Between a servo motor's two end shields, 131 mm apart, a housing must hold the stator, take its 70 N m peak reaction and carry some 300 W outward at up to 100 °C. From its front end, the stator stack lies from 31 to 121 mm and measures 170.22 mm across; a 3 mm pin, 16 mm long, at radius 84.5 mm and 247° clocks it from the rear and ends flush with it. The shields enter by 7 mm and seal there, with spigots of 167.98 mm in front and 172.98 mm behind. Their M8 screws stand at (±47, ±80) and (±80, ±47) and reach up to 19.5 mm in; 4 mm dowels at (36, -83.5) reach 6 mm. The outside must stay within a 180 mm square and let four M12 socket screws, with 18 mm heads, pass along the corners on a 200 mm circle. The yearly need is 3,000.

One section serves the whole length, so this is a 6063-T6 extrusion with the eight screw ports already in it, sawn, bored and tapped 23 mm deep at both ends. Corner hollows of 23 mm radius clear the M12 heads by 0.9 mm.

The stator bore is 170 mm, so the stack is held by 0.22 mm of interference. That stretches the wall to 0.22/170 × 69,000 = 89 MPa on average. The pull is much the same all round, though, and the wall, which with its lobes acts like an even 8 mm, is only 5 mm at mid-side. There it reaches up to 89 × 8/5 = 142 MPa, still inside the alloy's yield of at least 170 MPa. About 0.06 mm is left at 100 °C. With a 5 mm wall that still presses at some 1.4 MPa, and at a friction of 0.1 it holds several hundred N m. The pin therefore only clocks the stack.

The front bore stays at 168 mm and leaves a 1 mm shoulder for the stack to stop against. The rear register is 173 mm, just outside the pin's groove, so the groove does not cut the sealing face. It is sized after the stator is in, because the shrink fit opens it.

The model, in CadQuery:

```python
"""Stator housing. Z runs from its front end toward the rear, and Y is up; the stations (..._X) count from the motor's mounting face, 17 mm ahead of that end."""

from math import cos, radians, sin, tan
import cadquery as cq

FLANGE = 180
FLANGE_T = 17
LOBE_R, RELIEF_R = 10, 23
LOBE_OUT = FLANGE / 2 - LOBE_R
LOBE_IN = LOBE_OUT - RELIEF_R - LOBE_R
HOUSING_L = 131
HOUSING_X = FLANGE_T
SHIELD_X = HOUSING_X + HOUSING_L
EDGE = 0.5  # chamfers and lead-ins
REGISTER_D = 168
REGISTER_L = 7
WIDE_REGISTER_D = 173  # at the stator housing's rear, outside the groove of the stator's key
LOBES_A = [(x * LOBE_IN, y * LOBE_OUT) for x in (1, -1) for y in (1, -1)]  # on top and underneath
LOBES_B = [(y, x) for x, y in LOBES_A]  # at the sides
LOBES = LOBES_A + LOBES_B
TAP_DRILL = {2: 1.6, 3: 2.5, 4: 3.3, 6: 5, 8: 6.8}
M8_THREAD = 23
DOWEL_AT = (36, -83.5)
DOWEL_OUT = 6
DOWEL_HOLE = 4.3
STACK_X = 48
STACK_L = 90
STATOR_D = 170
STATOR_KEY, STATOR_KEY_R, STATOR_KEY_ANGLE, NOTCH_D = (3, 16), 84.5, 247, 3.1  # clocks the stack while the housing cools, where its wall is thick
STATOR_KEY_X = STACK_X + STACK_L - STATOR_KEY[1]


def polar(radius, angle):
    return radius * cos(radians(angle)), radius * sin(radians(angle))


STATOR_KEY_AT = polar(STATOR_KEY_R, STATOR_KEY_ANGLE)


def lobed():
    """The body's outline: a square whose corners are relieved for the mounting bolts."""
    side, waist = FLANGE / 2, LOBE_IN + LOBE_R
    outline = cq.Workplane("XY").moveTo(-LOBE_IN, side)
    corner = [(LOBE_IN, side), (waist, LOBE_OUT), (LOBE_OUT, waist), (side, LOBE_IN)]
    for _ in range(4):
        outline = outline.lineTo(*corner[0])
        for point in corner[1:]:
            outline = outline.tangentArcPoint(point, relative=False)
        corner = [(y, -x) for x, y in corner]  # a quarter turn clockwise
    return outline.close()


def turned(points):
    """A closed outline of (radius, z) points, revolved about Z."""
    return cq.Workplane("XZ").polyline(points).close().revolve(360, (0, 0), (0, 1))


def point_of(diameter):
    return diameter / 2 / tan(radians(70))


def drilled(at, diameter, z, depth):
    """A blind hole from z; a negative depth runs toward the front."""
    way = depth / abs(depth)
    hole = turned([(0, z), (diameter / 2, z), (diameter / 2, z + depth), (0, z + depth + way * point_of(diameter))])
    return hole.translate((*at, 0))


HOUSING_STEP = HOUSING_L - REGISTER_L - EDGE
HOUSING_BORE = [(WIDE_REGISTER_D / 2 + EDGE, HOUSING_L), (WIDE_REGISTER_D / 2, HOUSING_L - 3 * EDGE), (WIDE_REGISTER_D / 2, HOUSING_STEP), (STATOR_D / 2 + EDGE, HOUSING_STEP),
                (STATOR_D / 2, HOUSING_STEP - 3 * EDGE), (STATOR_D / 2, STACK_X - HOUSING_X), (REGISTER_D / 2, STACK_X - HOUSING_X), (REGISTER_D / 2, 3 * EDGE)]
KEY_GROOVE_L = SHIELD_X - STATOR_KEY_X + EDGE

housing = lobed().extrude(HOUSING_L).faces("|Z").edges().chamfer(EDGE)
housing = housing.cut(turned([(0, HOUSING_L), *HOUSING_BORE, (REGISTER_D / 2 + EDGE, 0), (0, 0)]))

# extruded screw ports, tapped at both ends
ports = cq.Workplane("XY").pushPoints(LOBES)
housing = (
    housing
    .cut(ports.circle(TAP_DRILL[8] / 2).extrude(HOUSING_L))
    .cut(cq.Workplane("XY").pushPoints(LOBES).circle(8 / 2).extrude(M8_THREAD))
    .cut(cq.Workplane("XY", origin=(0, 0, HOUSING_L - M8_THREAD)).pushPoints(LOBES).circle(8 / 2).extrude(M8_THREAD))
)

housing = (
    housing
    .cut(drilled(DOWEL_AT, DOWEL_HOLE, 0, DOWEL_OUT + 1))
    .cut(drilled(DOWEL_AT, DOWEL_HOLE, HOUSING_L, -DOWEL_OUT - 1))
    .cut(drilled(STATOR_KEY_AT, NOTCH_D, HOUSING_L, -KEY_GROOVE_L))
)

result = housing
```
